The upper run of a mower's rubber track sags between sprocket and idler. This roller holds it up at mid length.

Measured from the roller's axis and middle plane:
- The track's inner face passes 35 mm above the axis.
- Two rows of guide lugs hang from that face, 20 mm long, with 26 mm clear between the rows.
- Midway between the rows the track has windows, 16 mm wide and 32 mm long, every 60 mm.
- The roller turns on a plain steel sleeve, 16 mm in diameter, clamped between two ears whose inner faces are 41 mm apart.

Duty: 150 N with bouncing, at a track speed of 1.05 m/s. It runs in mud and water, and nobody will grease it. Yearly need: 400.

Without grease, and with mud about, the roller has to be its own bearing. Acetal runs dry on steel and doesn't rust. At 150 N the bore sees 150 / (16 × 40) = 0.23 MPa, at a sliding speed of 0.24 m/s.

It is turned from bar in two set-ups. The rim is 70 mm across, to meet the track 35 mm above the axis. At 22 mm wide it passes between the lugs with 2 mm on each side. Its edges have 2 mm chamfers, which leave an 18 mm flat that just bridges the 16 mm windows.

The lugs' tips come down to 15 mm from the axis. The hub beside the rim is therefore only 28 mm across and clears them by 1 mm. The hub is 40 mm long, so it has 1 mm of end play between the ears. The 16.3 mm bore turns freely on the sleeve.

The part in build123d (millimetres):

```python
"""Top roller."""

from build123d import *

ROLLER_R = 35
ROLLER_SPAN = 41


def outline(corners):
    """A closed sketch through corners (x, y) or (x, y, radius)."""
    area = sum(a[0] * b[1] - b[0] * a[1] for a, b in zip(corners, corners[1:] + corners[:1]))
    with BuildSketch() as sketch:
        Polygon(*[c[:2] for c in (corners if area > 0 else corners[::-1])], align=None)
        for x, y, radius in (c for c in corners if len(c) > 2):
            fillet(sketch.vertices().sort_by_distance((x, y, 0))[0], radius)
    return sketch.sketch


def half_section(points):
    """The half section of a round piece, from (diameter, z) points, ready to revolve about z."""
    return Plane.XZ * outline([(p[0] / 2, *p[1:]) for p in points])


def rims(part, diameter, *heights):
    """The circular edges of that diameter at those heights."""
    return [e for e in part.edges().filter_by(GeomType.CIRCLE) if abs(2 * e.radius - diameter) < 0.001 and any(abs(e.arc_center.Z - z) < 0.001 for z in heights)]


half = ROLLER_SPAN / 2 - 0.5
with BuildPart() as roller:
    revolve(half_section([(16.3, -half), (28, -half), (28, -11), (2 * ROLLER_R, -11), (2 * ROLLER_R, 11), (28, 11), (28, half), (16.3, half)]), Axis.Z)
    chamfer(rims(roller, 2 * ROLLER_R, -11, 11), 2)

result = roller.part
```
